When a 600 V breaker opens, its arc rises into a stack of fourteen plates per pole that must draw it in, cut it into short lengths and cool it. Each plate stands in two facing liners, 62.2 apart, with grooves 3.34 wide and 4 deep; their ends are round, and taking the centre of the lower end as datum, that of the upper end lies 56 above it, which makes them 59.34 long overall, and neighbouring plates follow at 8 pitch. The contacts and their horn, 22.2 wide on the centreline, reach up to 5 above the datum where the plates stand (behind the last plate the horn rises to 29), and the chute's open top lies 73 above it. Plates see the arc of a 42 kA fault for a few milliseconds; 16,800 are needed a year.

The plate has to be magnetic, so that the arc's own field pulls it in, which means steel. I take 3.04 sheet: it slides in the 3.34 grooves, leaves gas gaps of 8 − 3.04 = 4.96, and has some mass to take up heat.

The body is 62 wide and 97 high, from 28 below the datum to 69 above. Tabs 56 high make it 70 wide and fill the grooves between their round ends, which take the 1 radii at the tabs' roots. A notch opens at the bottom, 34 wide, so the 22.2 wide contacts pass with 5.9 on each side. Above them it narrows to a 4 wide slot that ends 48 above the datum. Steel on both sides of the narrowing slot keeps drawing the arc upward.

At 16,800 a year a blanking die pays, and the flat outline with rounded corners suits it. Tumbling takes off the burrs before zinc plating.

The model, in CadQuery:

```python
"""Splitter plate."""

import cadquery as cq

GA11 = 3.04
LINER_X = 31.1
SPLITTER_T = GA11
SPLITTER_Z = (520, 617)
TAB_Z = (548, 604)
TAB_DEPTH = 4

edge, tab = LINER_X - 0.1, LINER_X + TAB_DEPTH - 0.1

# Seen from the front; the plate extrudes both ways from this plane.
front = cq.Workplane("XZ", origin=(0, 0, -TAB_Z[0]))

tabs = (
    front.center(0, sum(TAB_Z) / 2)
    .rect(2 * tab, TAB_Z[1] - TAB_Z[0])
    .extrude(SPLITTER_T / 2, both=True)
)

plate = (
    front.center(0, sum(SPLITTER_Z) / 2)
    .rect(2 * edge, SPLITTER_Z[1] - SPLITTER_Z[0])
    .extrude(SPLITTER_T / 2, both=True)
    .union(tabs)
    .edges("|Y and (not (<X or >X or <Z or >Z))")
    .fillet(1)
    .edges("|Y and (<X or >X)")
    .fillet(1.5)
)

# draws the arc in
notch = (
    front.polyline(
        [
            (2, 596),
            (2, 584),
            (17, 556),
            (17, SPLITTER_Z[0]),
            (-17, SPLITTER_Z[0]),
            (-17, 556),
            (-2, 584),
            (-2, 596),
        ]
    )
    .close()
    .extrude(SPLITTER_T, both=True)
    .edges("|Y and (not (<Z or >Z))")
    .fillet(6)
    .edges("|Y and >Z")
    .fillet(1.5)
)

result = plate.cut(notch).edges("|Y and (<Z or >Z)").fillet(2)
```
